Under a spraying drone's raised tail, this part closes the electronics bay from below and carries a lamp and a compass; it is fixed to the top of a level plate by three M3 screws, on the centre line and 60 mm to each side. From a line across the craft 14 mm behind those screws it rises rearward at 42.5°; along that slope a lamp lens with a 23.8 mm spigot sits on the centre line at 112 mm, and lamp board and compass are screwed down 21 mm to each side, at 112 and 175 mm, 9 mm above the floor. The canopy's inner walls stand 74 mm from the centre line at 122 mm and 30 mm at 241 mm, and a sponge trim for 2 mm panels fills the gap; expect sun, pesticide mist and rinsing, and 1,000 a year.

The job is a light cover that stands in the sun, so I choose ASA, injection moulded with a 2.1 mm wall, which also suits the trim.

It is a shallow tray 240 mm long that narrows toward the tail. Its front wall is 30 mm long and leans at 42.5° to the floor, so it lies flat on the plate and becomes the screwed foot. The three 3.4 mm holes there are aslant to the mould's draw, so they are drilled afterwards in a jig.

The rim stays 3 to 5 mm inside the canopy, which leaves room for the sponge. All of the rim lies in one plane, so the trim runs without a twist.

A 24 mm hole takes the lens. Four posts, 9 mm high, carry board and compass on 2.9 mm tapping screws. They are slim and taper upward to leave the mould. Inside corners have a 1.2 mm radius, and the posts have a small fillet at the foot.

The model, in build123d:

```python
"""Tail pan, drawn with its floor level. X runs up the slope toward the tail from the line where the floor leaves the plate; Z = 0 is the floor's underside."""

import math
from itertools import combinations
from build123d import *

SIDES = (1, -1)
CLEAR = {3: 3.4, 4: 4.5, 5: 5.5}
SHELL = 2.1
SHELL_R = 1.2
PAN_X, PAN_FOOT, PAN_BACK_W, PAN_SHOULDER_X, PAN_LIP, PAN_SCREW_X, PAN_SCREW_YS = 176, 30, 96, 4, 6, 162, (-60, 0, 60)
TAIL_PAN = (240, 42.5, 109, 115, 25)
LAMP_AT = 112
LAMP_D = 24
LAMP_POST = 21
LAMP_POST_H = 9
CAMERA_AT = 105
CAMERA_D = 24
COMPASS_AT = 175


def polar(r, angle):
    return r * math.cos(math.radians(angle)), r * math.sin(math.radians(angle))


def outline(points, radius=0, plane=Plane.XY):
    """A polygon that faces along its plane's normal, with rounded corners."""
    area = sum(a[0] * b[1] - a[1] * b[0] for a, b in zip(points, [*points[1:], points[0]]))
    with BuildSketch(plane) as sketch:
        Polygon(*(points if area > 0 else points[::-1]), align=None)
        if radius:
            fillet(sketch.vertices(), radius)
    return sketch.sketch


def section(points):
    """Half the section (radius, z) of a round piece."""
    return outline(points, plane=Plane.XZ)


def hole(at, along, d, depth):
    return {"at": tuple(at), "along": tuple(along), "d": d, "depth": depth}


def drill(holes):
    """Cuts holes into the part being built: the depth is that of the drill's point, and threads stand at their major diameter."""
    for h in holes:
        d, point = h.get("ream", h["d"]), 0.3 * h["d"]
        steps = [(h["tap"] / 2, 0), (h["tap"] / 2, h["tap_depth"]), (d / 2, h["tap_depth"])] if "tap" in h else [(d / 2, 0)]
        plane = Plane(h["at"], z_dir=h["along"])
        profile = section([(0, -1), (steps[0][0], -1), *steps[1:], (d / 2, h["depth"] - point), (0, h["depth"])])
        add(plane * Solid.revolve(profile.face(), 360, Axis.Z), mode=Mode.SUBTRACT)


def facets(corners):
    """The planes (outward normal, distance) of the convex body through the corners."""
    planes = {}
    for a, b, c in combinations(corners, 3):
        normal = (Vector(b) - Vector(a)).cross(Vector(c) - Vector(a))
        if normal.length > 1:
            x, y, z = normal.normalized()
            heights = [x * (p[0] - a[0]) + y * (p[1] - a[1]) + z * (p[2] - a[2]) for p in corners]
            for sign in SIDES:
                if max(sign * h for h in heights) < 1e-6:
                    outward = Vector(x, y, z) * sign
                    planes[tuple(round(v, 5) + 0 for v in outward)] = (outward, outward.dot(Vector(a)))
    return list(planes.values())


def faceted(corners, wall=0, open_to=None):
    """The convex body through the corners; with a wall, the room inside it, which is open toward one side."""
    solid = Solid.make_box(1000, 1000, 1000, Plane((-500, -500, -200)))
    for normal, distance in facets(corners):
        inset = -wall if open_to and normal.dot(Vector(open_to)) > 0.97 else wall
        solid = solid.split(Plane(normal * (distance - inset), z_dir=normal), Keep.BOTTOM)
    return solid


def mirrored(corners):
    return [(x, side * y, z) for x, y, z in corners for side in SIDES]


def shell_room(corners, open_to):
    """The room inside a faceted moulding, with its corners rounded."""
    with BuildPart() as room:
        add(faceted(corners, SHELL + SHELL_R, open_to))
        offset(amount=SHELL_R, kind=Kind.ARC)
    return room.part


def spot(place, x=0, y=0, z=0):
    return tuple((place * Pos(x, y, z)).position)


def way(place, x=0, y=0, z=0):
    return tuple((place * Pos(x, y, z)).position - place.position)


UP = (0, 0, 1)
ON_FLOOR = (Align.CENTER, Align.CENTER, Align.MIN)


def pan_rim(length, rise, foot_w, shoulder_w, tip_w):
    """The starboard half of a pan's rim, from the end that lies on the lower plate to the tip."""
    back, high = polar(PAN_FOOT, rise)
    height = lambda x: high + (PAN_LIP - high) * (x + back) / (length + 1 + back)
    return [(x, y, height(x)) for x, y in ((-back, PAN_BACK_W), (PAN_SHOULDER_X, shoulder_w), (length + 1, tip_w))]


def pan_corners(length, rise, foot_w, shoulder_w, tip_w):
    """A shallow tray whose end wall lies flat on the lower plate."""
    return mirrored([(0, foot_w, 0), (length, tip_w - 0.5, 0), *pan_rim(length, rise, foot_w, shoulder_w, tip_w)])


def pan_holes(size):
    flat = Rot(0, size[1], 0)
    return [hole(spot(flat, PAN_SCREW_X - PAN_X, y), way(flat, z=1), CLEAR[3], 2 * SHELL + 1) for y in PAN_SCREW_YS]


def pan_moulding(size):
    with BuildPart() as pan:
        add(faceted(pan_corners(*size)))
        add(shell_room(pan_corners(*size), UP), mode=Mode.SUBTRACT)
        units, d = ((LAMP_AT, COMPASS_AT), LAMP_D) if size == TAIL_PAN else ((CAMERA_AT,), CAMERA_D)
        with Locations((units[0], 0, 0)):
            Cylinder(d / 2, SHELL, align=ON_FLOOR, mode=Mode.SUBTRACT)
        with Locations(*[(at, side * LAMP_POST, SHELL) for at in units for side in SIDES]):  # posts for 2.9 tapping screws
            Cone(3.3, 3, LAMP_POST_H, align=ON_FLOOR)
            fillet(pan.edges(Select.LAST).group_by(Axis.Z)[0], SHELL_R / 2)
            Cone(1.1, 1.2, LAMP_POST_H, align=ON_FLOOR, mode=Mode.SUBTRACT)
    return pan.part


size = TAIL_PAN

with BuildPart() as pan:
    add(pan_moulding(size))
    drill(pan_holes(size))

result = pan.part
```
